- Stands on a workshop's concrete floor and carries one levelling screw of a heavy measuring plate.
- The screw is an M24 hexagon screw, head down. The head is 36 across flats and 15 high. Its lower face should sit 20 to 30 above the floor.
- At least 10 of the head's height must stay free for a spanner, some of them long ones pushed in from the side.
- The foot must not wander from under the head while the screw is turned.
- Load: 23 kN on average, and 46 kN where a neighbour hangs free. The floor is allowed 5 MPa.
- Indoors, with dust and wet mopping.
- 260 a year.

The floor sets the diameter. 46 kN at 5 MPa needs 9,200 mm², and a 120 disc with a 1 mm chamfer at its foot gives 10,900, or 4.2 MPa. The load is mostly compression, so I take cast iron and turn each foot from a slice of continuous-cast bar. That needs no pattern, and the bar is already round. The rim is 12 high, and from there a cone rises to 64 across at a height of 30, so the metal is deep around the screw's head. A recess 44 across and 4 deep keeps the head in place: its corners measure 41.6, so it turns freely. The recess's floor is 26 above the ground, and 11 of the head stays free for the spanner. Paint keeps rust off.

The model, in CadQuery:

```python
"""Leveller foot."""

import cadquery as cq

FOOT_D, FOOT_H, FOOT_SEAT = 120, 30, 26

FOOT_PROFILE = [(0, 0), (FOOT_D / 2 - 1, 0), (FOOT_D / 2, 1), (FOOT_D / 2, 12), (32, FOOT_H), (22, FOOT_H), (22, FOOT_SEAT), (0, FOOT_SEAT)]

result = cq.Workplane("XZ").polyline(FOOT_PROFILE).close().revolve(360, (0, 0), (0, 1))
```
